A toy astronaut stands on two rounded feet, made as one part, under its round body. Datum: body axis, z up from the floor, y to the back, in mm.
- Body: flat floor at z 15, where its radius is 35.4, growing to 39.3 at z 22. It comes in two halves, split at y = 0, which the feet also hold together.
- Two lugs, 5.5 wide, hang from it to z 9, each with a hole from below for a 2.6 screw, at (-29, -3.2) and (29, 3.2). A lug is round on one side of its hole and runs straight to y = 0 on the other, where its corners lie 4.3 from the hole's axis.
- A plate 1.8 thick closes the underside, its lower face at z 0.8. Four 2.6 screws hold it at (±20, ±19), against seats at z 5.3.
- The hands hang down to z 31.7.
- Load: 90 N pull; 70 N pushing up anywhere on the plate.
- Footprint within 140 x 120.
- 60,000 a year.

Hollow feet, open below, can be injection moulded in ABS straight along z. The mould parts on their widest line at z 6. The pair measures 85 x 86 mm, with a rounded groove between the feet.

The body stands in a cup that follows its shape with 0.15 mm of play, so both halves are gripped. The cup's floor is 1.8 mm thick, with a cross-shaped window to save weight. Two wells, 9 mm across, take the lugs. The screws enter from below and get hidden by the plate; each carries 45 N of a straight 90 N pull.

A push near a toe would bend a plate held only at four screws. Eleven gussets in each foot, 1.2 mm thick, therefore end at z 2.6, just where the plate's edge lies. Four bosses of 5.5 mm take its screws.

CAD program (FreeCAD, mm):

```python
"""Feet."""

import math
import FreeCAD as App
import Part
from FreeCAD import Vector

WALL = 1.8
RIB = 1.2
DRAFT = 0.6  # degrees, on posts, ribs and hidden seats
LEAN = math.tan(math.radians(DRAFT))
GAP = 0.15  # between mouldings that nest
LEAD_IN = 0.3
SHELL_PILOT = 2.1
SHELL_CLEAR = 2.9
SHELL_BOSS = 5.5
PILOT_DEEP = 7
TORSO = (41.7, 39, 51, 36, 2.6)
TORSO_FLOOR = 15
HIP_X, HIP_Y, HIP_Z = 29, 3.2, 9  # lugs for the screws of the feet
FOOT = [(0.8, -6.4, 41, -43, 39.8), (2.8, -7.5, 42, -44.2, 40.8), (6, -8, 42.5, -44.8, 41.3), (11, -7.5, 41.8, -44.1, 40.7), (16, -5.5, 39.4, -42.1, 38.8), (20, -1.8, 34.3, -39, 35.5), (23.5, 4, 26, -34, 30)]
FOOT_ROOM = [(-1, -5.5, 40.1, -42.1, 38.9), (5, -5.3, 39.9, -41.9, 38.7), (10, -5, 39.5, -41.6, 38.3), (14.5, -4, 38.2, -40.7, 37.3), (18.3, -0.8, 33.5, -38, 34.5), (21.5, 5, 25.5, -33, 29)]
FOOT_WIDEST_Y, FOOT_FULL, FOOT_BLEND = -8, 2.3, 2.5
SOLE_Z = FOOT[0][0]
SOLE_SCREWS = [(x, y) for y in (-19, 19) for x in (-20, 20)]
SOLE_SINK = 2.7
HIP_WELL, CUP_WINDOWS = 9, [(43, 25), (24, 56)]  # the windows lighten the cup
GUSSETS, GUSSET_REACH, GUSSET_SPAN = 11, 3.5, (0.15, 0.8)  # round each foot, 14 apart, over this part of its outline


def upright(x, y, tip, root, d):
    """A round post or hole along z, d across at its tip and growing by the draft toward its root."""
    return Part.makeCone(d / 2, d / 2 + (root - tip) * LEAN, root - tip, Vector(x, y, tip))


def pilot(mouth, d, deep):
    """The cored hole for a thread-forming screw, with its lead-in."""
    points = [(0, 0), (d / 2 + LEAD_IN, 0), (d / 2, LEAD_IN), (d / 2 - deep * LEAN, deep), (0, deep), (0, 0)]
    profile = Part.Face(Part.makePolygon([Vector(x, 0, z) for x, z in points]))
    return profile.revolve(Vector(0, 0, 0), Vector(0, 0, 1), 360).translated(mouth)


def egg(sizes, inset):
    """Half the outline of the torso, as radius and height, that far under the skin, or outside it if inset is negative."""
    radius, widest, rise, drop, full = sizes
    points = []
    for degrees in range(-80, 81, 10):
        high, n = (rise, 2) if degrees >= 0 else (-drop, full)
        c, s = math.cos(math.radians(degrees)), abs(math.sin(math.radians(degrees)))
        reach = (c**n + s**n) ** (-1 / n)
        normal = Vector(0, c ** (n - 1) / radius, s ** (n - 1) / high)
        normal.normalize()
        points.append(Vector(0, radius * reach * c, widest + high * reach * s) - normal * inset)
    curve = Part.BSplineCurve()
    curve.interpolate(points)
    sides = Part.makePolygon([points[-1], Vector(0, 0, points[-1].z), Vector(0, 0, points[0].z), points[0]])
    return Part.Face(Part.Wire([curve.toShape()] + sides.Edges))


def foot_oval(z, inner, outer, toe, heel):
    points = []
    for degrees in range(180, 540, 15):
        c, s = math.cos(math.radians(degrees)), math.sin(math.radians(degrees))
        reach = (abs(c) ** FOOT_FULL + abs(s) ** FOOT_FULL) ** (-1 / FOOT_FULL)
        long = heel - FOOT_WIDEST_Y if s > 0 else FOOT_WIDEST_Y - toe
        points.append(Vector((inner + outer) / 2 + (outer - inner) / 2 * reach * c, FOOT_WIDEST_Y + long * reach * s, z))
    curve = Part.BSplineCurve()
    curve.interpolate(Points=points, PeriodicFlag=True, Parameters=[float(k) for k in range(len(points) + 1)])
    return curve.toShape()


def both_feet(rows):
    foot = Part.makeLoft([Part.Wire([foot_oval(*row)]) for row in rows], True, False, False, 8)
    half = foot.common(Part.makeBox(100, 200, 100, Vector(0, -100, -50)))
    return half.fuse(half.mirror(Vector(0, 0, 0), Vector(1, 0, 0))).removeSplitter()


def torso_cup(out):
    """The hollow of the feet in which the torso sits, that far outside the torso."""
    floor = TORSO_FLOOR - GAP - out
    corners = [(0, floor), (50, floor), (50, floor + 20), (0, floor + 20), (0, floor)]
    band = Part.Face(Part.makePolygon([Vector(0, y, z) for y, z in corners]))
    profile = egg(TORSO, -GAP - out).common(band).Faces[0]
    return profile.revolve(Vector(0, 0, 0), Vector(0, 0, 1), 360)


HIPS = [(-HIP_X, -HIP_Y), (HIP_X, HIP_Y)]
SOLE_BOSS_Z = SOLE_Z + SOLE_SINK + WALL


def foot_gussets():
    """Ribs on the wall of the feet, on whose lower ends the edge of the sole bears"""
    rim = foot_oval(SOLE_Z + WALL, *FOOT_ROOM[0][1:])
    first, last = GUSSET_SPAN
    high = FOOT[-1][0]
    gussets = []
    for along in [first + (last - first) * k / (GUSSETS - 1) for k in range(GUSSETS)]:
        at = rim.getParameterByLength(rim.Length * along)
        middle, way = rim.valueAt(at), rim.tangentAt(at)
        across = Vector(-way.y, way.x, 0)
        ends = []
        for z, grow in [(0, 0), (high, high * LEAN)]:
            a, b = RIB / 2 + grow, GUSSET_REACH + grow
            corners = [(-a, -b), (a, -b), (a, b), (-a, b), (-a, -b)]
            ends.append(Part.makePolygon([middle + way * u + across * v + Vector(0, 0, z) for u, v in corners]))
        gussets.append(Part.makeLoft(ends, True, True))
    return gussets + [gusset.mirror(Vector(0, 0, 0), Vector(1, 0, 0)) for gusset in gussets]


room = both_feet(FOOT_ROOM)
room = room.cut(foot_gussets())
room = room.cut(torso_cup(WALL))
room = room.cut([upright(x, y, HIP_Z - WALL, TORSO_FLOOR, HIP_WELL + 2 * RIB) for x, y in HIPS])
room = room.cut([upright(x, y, SOLE_BOSS_Z, TORSO_FLOOR, SHELL_BOSS) for x, y in SOLE_SCREWS])

feet = both_feet(FOOT)
feet = feet.makeFillet(FOOT_BLEND, [e for e in feet.Edges if abs(e.CenterOfMass.x) < 0.01 and e.BoundBox.ZLength > 5])
feet = feet.cut(torso_cup(0))
feet = feet.cut(room)
feet = feet.cut([upright(x, y, HIP_Z, TORSO_FLOOR + 1, HIP_WELL) for x, y in HIPS])
openings = [Part.makeCylinder(SHELL_CLEAR / 2, TORSO_FLOOR, Vector(x, y, HIP_Z - WALL)) for x, y in HIPS]
for wide, deep in CUP_WINDOWS:
    window = Part.makeBox(wide, deep, TORSO_FLOOR, Vector(-wide / 2, -deep / 2, HIP_Z - WALL))
    openings.append(window.makeFillet(4, [e for e in window.Edges if e.BoundBox.ZLength > 1]))
feet = feet.cut(openings)
feet = feet.cut([pilot(Vector(x, y, SOLE_BOSS_Z), SHELL_PILOT, PILOT_DEEP + 0.5) for x, y in SOLE_SCREWS])

result = feet
Part.show(result)
```
